A removable 10 mm pin crosses the end of a thin-walled square tube and carries a swinging load. Design the reinforcement for one side; both sides take the same part. Four a year.

From the pin's centre:
- Tube: 50 mm square, 2 mm wall. Its flat side runs from 27 mm above to 15 mm below, and its front end is 40 mm ahead.
- Load: 307 N downward on each side, rocking all the time. To limit wear, keep the pressure between pin and hole under 10 MPa.
- A 20 mm round eye hangs midway between the two sides. It swings 20° every way about a point 5 mm above the pin's centre, and must not touch the part. The tube's side is 25 mm from the middle.
- The part is joined to the tube for good and coated with it.

The tube's wall alone would see 307 / (10 × 2) = 15 MPa. A 3 mm plate welded outside brings that to 307 / (10 × 5) = 6 MPa. I cut it from S235 sheet by laser, then tumble the edges smooth. The 10.2 mm pin hole is made as a step of its own, after welding: it is drilled and reamed through both plates and the tube in one pass, so that plate and wall carry the pin together. With holes out of line, one of them would bear alone: the plate at 307 / (10 × 3) = 10.2 MPa or the wall at 15 MPa, both over the limit.

The plate is 50 mm long, centred on the pin, which leaves 15 mm of tube in front for the weld. It is 60 mm high. The top edge lies 27 mm above the pin, where the tube's flat ends, so the plate lies flat on the wall. Its lowest 18 mm reach below the flat.

The lower edge lies 33 mm below the pin. There the swinging eye reaches 38 × tan 20° + 10 / cos 20° = 24.5 mm from the middle, just inside the plate's face at 25. Going 2 mm lower would let it touch. The corners have a 5 mm radius.

CAD program (FreeCAD, mm):

```python
"""Cheek. Doubles the boom's wall at the pin."""

import FreeCAD as App
import Part
from FreeCAD import Vector

HANGER_Z = 1962
HANGER_HOLE = 10.2
TUBE = 50
TUBE_WALL = 2
INNER_CORNER = 2
BOOM_Z = 1968
CHEEK = (50, 60, 3)  # along the boom, high, thick
CHEEK_TOP = BOOM_Z + TUBE / 2 - TUBE_WALL - INNER_CORNER - HANGER_Z  # above the pin

cheek = Part.makeBox(*CHEEK, Vector(-CHEEK[0] / 2, CHEEK_TOP - CHEEK[1], 0))
corners = [e for e in cheek.Edges if abs(e.Length - CHEEK[2]) < 1e-6]
cheek = cheek.makeFillet(5, corners)
cheek = cheek.cut(Part.makeCylinder(HANGER_HOLE / 2, CHEEK[2]))

result = cheek
Part.show(result)
```
